When a robot's head nods 15° up or down, a gap opens at its neck that could take a finger, and this part must keep it shut. Measured from the head's centre, through which the nodding axis runs from ear to ear, the head's shell has a 100 mm opening below, with its inner edge 113.5 mm from the centre. The part turns with a flat steel yoke whose underside is at z = −79 and which offers two 3.4 mm holes at x = ±38, screwed from above; a 46 mm flange under the yoke's middle must stay free. It meets nothing stronger than a finger's push, is seen from below, and is needed 150 times a year.

Any surface turned about the nodding axis keeps its gap while the head moves, but only a sphere about the head's centre also keeps that gap even all round a circular opening, so the guard is a piece of one. Its outer radius is 112 mm, which leaves 1.5 mm to the edge of the opening, too little for a finger.

The edge of the opening lies about 26° from straight down, and moves to 41° with the nod. The bowl's 150 mm rim reaches 42° to front and back. Nothing moves sideways, so there it is cut to 116 mm across.

It is printed in white resin with a 2 mm wall. The double curve with bosses inside needs no tool that way, and the white suits a part that shows.

Two 11 mm bosses rise to the yoke with 2.3 mm pilot holes, 10 mm deep, for tapping screws. A 48 mm hole clears the flange by 1 mm all round.

The part in build123d (millimetres):

```python
"""Neck guard. A bowl about the head's centre, 1.5 mm inside the neck opening, which it keeps shut at every tilt"""

from types import SimpleNamespace
from build123d import *

SIDES = (1, -1)


def grid(wide, long, x=0, y=0):
    """The corners of a hole pattern; a pattern without width or length is a pair."""
    return sorted({(x + i * wide / 2, y + j * long / 2) for i in SIDES for j in SIDES})


PILOT_D = 2.3
HEAD_Z = 1424
FRAME_TOP = 1242
PAN = SimpleNamespace(bore=17, shaft=25, ring=28.6, neck=30, neck_flats=25.4, bearing=37, spigot=42, screws=51, housing=60, limit_r=24.5,  # 6805 bearings
                      clutch=50, disc=(50, 25.4, 1.25), discs=6, disc_free=2.85, disc_travel=0.16, nut=(36, 10), magnet_seat=22, end=-66, standoff=65,
                      flange=46, flange_z=103, boss=0, flange_screws=36, pilot=22, pilot_h=2, range=(-45, 45))
YOKE_Z = FRAME_TOP + PAN.flange_z - HEAD_Z
GUARD_R, GUARD_WALL, GUARD_W, GUARD_RIM_D, GUARD_TOP, GUARD_SCREWS = 112, 2, 116, 150, -82, grid(76, 0)
FRAME_BOSS_D = 11
DOWN = (Align.CENTER, Align.CENTER, Align.MAX)


def pins(plane, points, d, z0, z1):
    """Cylinders for holes or bosses, from z0 to z1 over a plane."""
    return [Solid.make_cylinder(d / 2, z1 - z0, Plane(plane.from_local_coords((*p, z0)), plane.x_dir, plane.z_dir)) for p in points]


with BuildPart() as guard:
    Sphere(GUARD_R)
    Sphere(GUARD_R - GUARD_WALL, mode=Mode.SUBTRACT)
    with Locations((0, 0, GUARD_TOP)):
        Box(GUARD_W, 2 * GUARD_R, GUARD_R, align=DOWN, mode=Mode.INTERSECT)
        Cylinder(GUARD_RIM_D / 2, GUARD_R, align=DOWN, mode=Mode.INTERSECT)
    with BuildPart():
        add(pins(Plane.XY, GUARD_SCREWS, FRAME_BOSS_D, -GUARD_R, YOKE_Z))
        Sphere(GUARD_R - GUARD_WALL / 2, mode=Mode.INTERSECT)
    add(pins(Plane.XY, [(0, 0)], PAN.flange + 2, -GUARD_R, YOKE_Z) + pins(Plane.XY, GUARD_SCREWS, PILOT_D, YOKE_Z - 10, YOKE_Z), mode=Mode.SUBTRACT)

result = guard.part
```
